- 200,000 a year of the outer ring for a wheel hub's tapered roller bearing. It must lift off the rollers freely, so that it can be fitted on its own.
- **Housing:** 65.088 mm seat; ring 13.97 mm wide. The wide face rests on a shoulder that is open inside 57 mm and has a fillet of up to R1.3.
- **Rollers:** 19, crowned R2000. Their outer contact lines lie at 14° to the axis and meet it 120.94 mm above the ring's narrow face. Contact runs from about 111.7 to 123.2 mm from that apex.
- **Cage:** turns inside, 1.0 mm within the contact lines at the wide end, and passes out through the wide face at about 51 mm diameter.
- **Load:** up to 9.5 kN on one roller; 27 kN total thrust toward the shoulder.
- **Surroundings:** grease, −30 to 120 °C.

Because the ring has to lift off, its bore is one plain 14° raceway with no ribs. It covers the whole roller contact and is crowned to R4000, so that the load fades toward the ends.

The taper leaves a wall of 5.7 mm at the wide end and 2.5 mm at the thin one. Small 0.4 mm chamfers break the edges there. If the housing gave no support, 27 kN of thrust would put 27,000/(2π tan 14° × 56 mm²) ≈ 310 MPa of hoop stress in the ring.

The corner that enters the housing is rounded, 1.3 mm across the face and 2.2 mm along the outside, so it clears the R1.3 fillet. The mouth opens to 55.2 mm, leaving a flat 3.6 mm wide, of which 2.7 mm rests on the shoulder.

I forge the ring in 16MnCr5, turn it in two chuckings, carburize it to 60 HRC, then grind it and hone the raceway. The thin edge ends up nearly all hard case, so it needs careful handling.

CAD program (CadQuery, mm):

```python
"""Cup."""

from math import cos, radians, tan
import cadquery as cq

OUTSIDE = 65.088
WIDTH = 18.034
CUP_W = 13.97
APEX = 125  # above the inner ring's wide face, which lies CUP_Z below this ring's narrow face
CUP_ANGLE = 14
LARGE_END = 124  # from the apex to the rollers' large ends
RACE_CROWN = 4000
ROLLER_L = 13
MIDDLE = LARGE_END - ROLLER_L / 2
CUP_Z = WIDTH - CUP_W
CORNER_W, CORNER_L, CORNER_R = 1.3, 2.2, 3  # the rounded corner that leads into the housing
MOUTH_D, MOUTH_L = 55.2, 0.7
CUP_EDGE = 0.4  # chamfers at the narrow face


def at_height(angle, z, h=0):
    """(r, z) at the height z above the inner ring's wide face, h outside a line from the apex at this angle to the axis."""
    return (APEX - z) * tan(radians(angle)) + h / cos(radians(angle)), z


def drop(s, crown):
    """How far a face with this crown radius falls away from its true cone at s from the apex."""
    return (s - MIDDLE) ** 2 / (2 * crown)


def cup_race(z, stock=0):
    """(r, z) on the cup's raceway, z above its narrow face."""
    s = (APEX - CUP_Z - z) / cos(radians(CUP_ANGLE))
    return at_height(CUP_ANGLE, CUP_Z + z, drop(s, RACE_CROWN) - stock)[0], z


r = OUTSIDE / 2
foot, top = cup_race(CUP_EDGE), cup_race(CUP_W - MOUTH_L)
cup = (
    cq.Workplane("XZ")
    .moveTo(r - CORNER_W, CUP_W)
    .radiusArc((r, CUP_W - CORNER_L), CORNER_R)
    .lineTo(r, CUP_EDGE)
    .lineTo(r - CUP_EDGE, 0)
    .lineTo(foot[0] + CUP_EDGE, 0)
    .lineTo(*foot)
    .threePointArc(cup_race(CUP_W / 2), top)  # raceway
    .lineTo(MOUTH_D / 2, CUP_W)
    .close()
    .revolve(360, (0, 0, 0), (0, 1, 0))
)

result = cup
```
